A magnetic code ring, 65 × 50 × 1.5, has to spin with a motor shaft at 6,000 rpm. Design its carrier. Stations in mm from the rear face of the shaft's ball bearing, against whose inner ring (34.2 outside) the carrier rests.

The shaft is 30.01 across and ends at 4.5. The code ring's front face must lie at 6.5 within 0.03, because the reader stands only 0.5 behind the ring. A fixed plate surrounds the bearing: its opening is 38.5 and its rear face lies at 1.5. Within the code ring turns a slower part, 45 across, from 5.3 rearward; nothing may touch it.

For brake service, once the reader and the slower part have been taken off, the carrier must come off the shaft from the rear without any force on the code ring. We build 300 a year.

Reading distance comes first, so the hub is pressed home against the bearing and its ring seat is turned 6.5 mm from that contact face, in the same chucking as the bore. Stainless 430 resists rust and, being magnetic, backs the ring's poles. The bore is finish-turned 0.03 mm under the shaft.

A 34 mm nose, 2.2 mm long, touches only the bearing's inner ring and passes the plate's opening. The 65 mm flange then starts 0.7 mm behind the plate.

From the rear, a 47 mm recess leaves 1 mm round the slower part and 0.8 mm in front of it. A collar of 49.9 mm centres the bonded code ring, with room for adhesive.

Three M3 threads on a 42 mm circle go through the 2.3 mm web. Screws turned in there push against the fixed plate and draw the hub off, and the ring is never touched.

The part in build123d (millimetres):

```python
"""Motor encoder hub."""

import math
from build123d import *

PRESS = 0.03  # interference of a pressed hub
BEARING_PRESS = 0.01  # k5 seat
BOND = 0.1  # room for adhesive, on the diameter
EDGE = 0.3  # broken edge
LEAD = 0.5  # lead-in of a fit
BEARING_BORE = 30
BEARING_W = 7
SHAFT_AT = 31
SHAFT_L = 91
ABUTMENT_D = 34
BRAKE_PILOT_L = 2.1
END_PLAY = 0.1  # of the shaft's ball bearing, between the plate and the brake; springs on the shaft's front bearing take it up and hold this one against the plate
PLATE_AT = 112.5
PLATE_T = 6.5
STANDOFF_L = 8
CHIP_H, READ_GAP, CODE_T = 1, 0.5, 1.5
MOTOR_CODE_D = 65
MOTOR_CODE_BORE = 50
MOTOR_HUB_NOSE_L, MOTOR_HUB_RECESS_D = 2.2, 47
HUB_JACK_PCD, HUB_JACKS = 42, 3  # M3 screws, turned in here, push the hub off the shaft without touching its code ring
REAR_BEARING_AT = PLATE_AT - BRAKE_PILOT_L + END_PLAY
PLATE_REAR_AT = PLATE_AT + PLATE_T
MOTOR_HUB_AT = REAR_BEARING_AT + BEARING_W
BOARD_AT = PLATE_REAR_AT + STANDOFF_L
CODE_AT = BOARD_AT - CHIP_H - READ_GAP - CODE_T
JOURNAL_D = BEARING_BORE + BEARING_PRESS
MOTOR_CODE_Z, MOTOR_HUB_WEB_Z = CODE_AT - MOTOR_HUB_AT, SHAFT_AT + SHAFT_L - MOTOR_HUB_AT
MOTOR_HUB_OUTSIDE = [(ABUTMENT_D, 0, EDGE), (ABUTMENT_D, MOTOR_HUB_NOSE_L), (MOTOR_CODE_D, MOTOR_HUB_NOSE_L, EDGE), (MOTOR_CODE_D, MOTOR_CODE_Z, EDGE),
                     (MOTOR_CODE_BORE - BOND, MOTOR_CODE_Z), (MOTOR_CODE_BORE - BOND, MOTOR_CODE_Z + CODE_T, EDGE)]
MOTOR_HUB_INSIDE = [(JOURNAL_D - PRESS, 0, LEAD), (JOURNAL_D - PRESS, MOTOR_HUB_WEB_Z, EDGE), (MOTOR_HUB_RECESS_D, MOTOR_HUB_WEB_Z), (MOTOR_HUB_RECESS_D, MOTOR_CODE_Z + CODE_T, EDGE)]


def polar(r, angle):
    return r * math.cos(math.radians(angle)), r * math.sin(math.radians(angle))


def evenly(count, first=0):
    return [first + 360 * k / count for k in range(count)]


def on_circle(pcd, angles, z=0, front=False):
    """Places on a bolt circle, looking out of a rear face or a front face."""
    return [Location((*polar(pcd / 2, a), z), (180 * front, 0, 0)) for a in angles]


def half_section(outside, inside):
    """The sketch that a turned piece is revolved from."""
    points = outside + inside[::-1]
    with BuildSketch(Plane.XZ) as sketch:
        with BuildLine():
            Polyline([(d / 2, z) for d, z, *_ in points], close=True)
        make_face()
        for d, z, size in (p for p in points if len(p) == 3):
            corner = sketch.vertices().sort_by_distance((d / 2, z, 0))[0]
            chamfer(corner, size) if size > 0 else fillet(corner, -size)
    return sketch.sketch


with BuildPart() as hub:
    revolve(half_section(MOTOR_HUB_OUTSIDE, MOTOR_HUB_INSIDE), axis=Axis.Z)
    with Locations(on_circle(HUB_JACK_PCD, evenly(HUB_JACKS), MOTOR_HUB_WEB_Z)):
        Hole(3 / 2)

result = hub.part
```
